A toy robot is switched on and off by a button in its back, which passes a child's push to a latching switch on the circuit board inside. 200,000 a year.

Heights are measured outward from the inner end of the guide ring in the back shell.
- Guide ring: bore 11.5 mm, outside 13.8 mm. The shell's outer face is at about +3.2 mm.
- Switch, on the same axis: body 5.8 mm square, its top at -0.7; plunger 3 mm across, its tip at +3.1 when off.
- The plunger travels 1.8 mm, latches 1.0 mm in, and takes 2 N.
- The button goes in from inside and must not come out through the back, even in an 850 mm drop.
- No tolerance may hold the switch pressed.
- It must be easy to find with a thumb.

The button has to be captive, guided and clear of the switch at rest. A round cup does all three, and in ABS it drops from a simple two-part mould.

The cup is 11 mm across, which leaves 0.25 mm a side in the guide. A brim of 13.4 mm, 1.1 mm thick, catches behind the ring. The crown reaches +5.9, so it stands about 2.7 mm out of the back.

The switch's body reaches into the cup. Its corners measure 8.2 mm across, and the hollow is 8.4 to 8.8 mm wide, so the skirt slides down round it. A short stem under the crown, about 2 mm thick, ends at +3.45. That is 0.35 mm short of the plunger, so small errors in board, shell and switch can't keep it pressed. Full stroke is 2.15 mm.

The skirt is 1.1 mm thick or slightly more and the crown about 1.5 mm. The crown is gently domed and its edge bevelled for the thumb.

The part in FreeCAD (millimetres):

```python
"""Power button. Its brim lies on z = 0 under the back's guide; its stem stands clear of the switch, so that no tolerance holds it pressed."""

import math

import FreeCAD as App
import Part
from FreeCAD import Vector

BOARD_SEAT = 15
BUTTON_D = 11
BUTTON_SEAT = 21.5
BUTTON_PLAY = 0.35
SWITCH_H = 9.6

r, stem = BUTTON_D / 2, BOARD_SEAT + SWITCH_H + BUTTON_PLAY - BUTTON_SEAT
points = [(0, stem), (0.9, stem), (1, 4.4), (r - 1.3, 4.4), (r - 1.1, -1.1), (r + 1.2, -1.1), (r + 1.2, 0), (r, 0), (r - 0.1, 5), (r - 0.6, 5.6)]
outline = Part.makePolygon([Vector(x, 0, z) for x, z in points])

# The domed top is level at the axis
dome_r = ((r - 0.6) ** 2 + 0.3 ** 2) / (2 * 0.3)
half = math.asin((r - 0.6) / dome_r) / 2
middle = Vector(dome_r * math.sin(half), 0, 5.9 - dome_r * (1 - math.cos(half)))
top = Vector(0, 0, 5.9)
dome = Part.Arc(Vector(r - 0.6, 0, 5.6), middle, top).toShape()
axis = Part.LineSegment(top, Vector(0, 0, stem)).toShape()

profile = Part.Face(Part.Wire(outline.Edges + [dome, axis]))
button = profile.revolve(Vector(0, 0, 0), Vector(0, 0, 1), 360)

result = button
Part.show(result)
```
